Shaft for a drone's direct-drive motor; 16,000 a year.

Heights above the motor's underside:
- 4–9 and 28–33: ball bearings with 6 mm bores. The shaft must slide out of them by hand.
- 33–34.2: room for an O-ring of 1.5 mm cord, squeezed between the upper bearing and the shaft.
- 39–48.5: the aluminium bell cap, bore 6.5 mm, pressed on from above. It needs a stop under it.
- 48.5–59.5: propeller hub, bore 6.05 mm, centred by the shaft. Then a 2 mm washer and an M6 lock nut 7.5 mm high.
- Below 4: a 1 mm retaining disc, held by an M3 x 6 screw into the shaft's end.

The propeller pulls up with 60 N at 10,700 rpm. The nut, at 2.5 N m, clamps with 2.1 kN. Torque passes from cap to propeller directly. Damp and dust get in.

The stop under the cap makes this a headed part. Its collar is 8.5 mm across on a 6 mm shaft, so turning from bar would cut away half the metal. Cold heading upsets the collar from wire, and the M6 thread is rolled.

Stainless 420 resists damp and can be hardened. It is tempered to about 34 HRC, which keeps the threads tough. The bearing and cap seats are then ground.

The journal is 5.99 mm, so it slides in the bearings. The collar starts at 34.2 mm, which squeezes the O-ring to 1.2 mm, and ends at 39 mm under the cap. The cap's seat is 6.53 mm in a 6.5 mm bore, and the M6 thread passes through that bore freely.

A plain 6 mm length centres the propeller. The thread starts at 57 mm, below the hub's top, so the nut always clamps. It ends at 73 mm, 4 mm above the nut. The clamp loads the thread's stress area with 2,080 / 20.1 = 103 MPa. The foot is tapped M3, 7 mm deep.

The model, in CadQuery:

```python
"""Motor shaft."""

import math
import cadquery as cq

TUBE_TOP = 33
BEARING = (6, 15, 5)  # 696
BEARING_Z = (4, TUBE_TOP - BEARING[2])
CAP_CEILING = 39
SHAFT_D, SHAFT_TOP, COLLAR_D, THREAD_Z = 6, 73, 8.5, 57
SHAFT_END, SHAFT_CENTRE, SHAFT_PITCH = 0.7, 2, 1
THREAD_BLANK, RUN_OUT = SHAFT_D - 0.65 * SHAFT_PITCH, (1, 0.6)  # the rolled thread runs out on its blank: the neck's and its cone's length
CAP_BORE, PRESS_Z = 6.5, (47, 48)  # the M6 thread passes it freely; where the shaft's press seat tapers off
PRELOAD_GAP = 1.2
COLLAR_Z = TUBE_TOP + PRELOAD_GAP
SHAFT_PLAY = 0.01  # the shaft slides in its bearings, so the bell pulls off by hand
SHAFT_TAP, SHAFT_HOLE = 7, 9  # M3
SHAFT_PRESS = 0.03
LEAD_IN = 0.3


def section(points):
    """Half the section of a turned piece, from (radius, z)."""
    return cq.Workplane("XZ").polyline(points).close()


r, journal, seat, foot, c = SHAFT_D / 2, (SHAFT_D - SHAFT_PLAY) / 2, (CAP_BORE + SHAFT_PRESS) / 2, BEARING_Z[0], LEAD_IN
shaft = section([(0, foot + SHAFT_HOLE + 0.75), (1.25, foot + SHAFT_HOLE), (1.25, foot + SHAFT_TAP), (1.5, foot + SHAFT_TAP), (1.5, foot), (journal - c, foot), (journal, foot + c),
                 (journal, COLLAR_Z), (COLLAR_D / 2, COLLAR_Z), (COLLAR_D / 2, CAP_CEILING), (seat, CAP_CEILING), (seat, PRESS_Z[0]), (r, PRESS_Z[1]),
                 (r, THREAD_Z - sum(RUN_OUT)), (THREAD_BLANK / 2, THREAD_Z - RUN_OUT[0]), (THREAD_BLANK / 2, THREAD_Z), (r, THREAD_Z),
                 (r, SHAFT_TOP - SHAFT_END), (r - SHAFT_END, SHAFT_TOP), (SHAFT_CENTRE / 2, SHAFT_TOP), (0, SHAFT_TOP - SHAFT_CENTRE * math.sqrt(3) / 2)]
                ).revolve(360, (0, 0, 0), (0, 1, 0))  # M6 at the top, round a centre hole

result = shaft
```
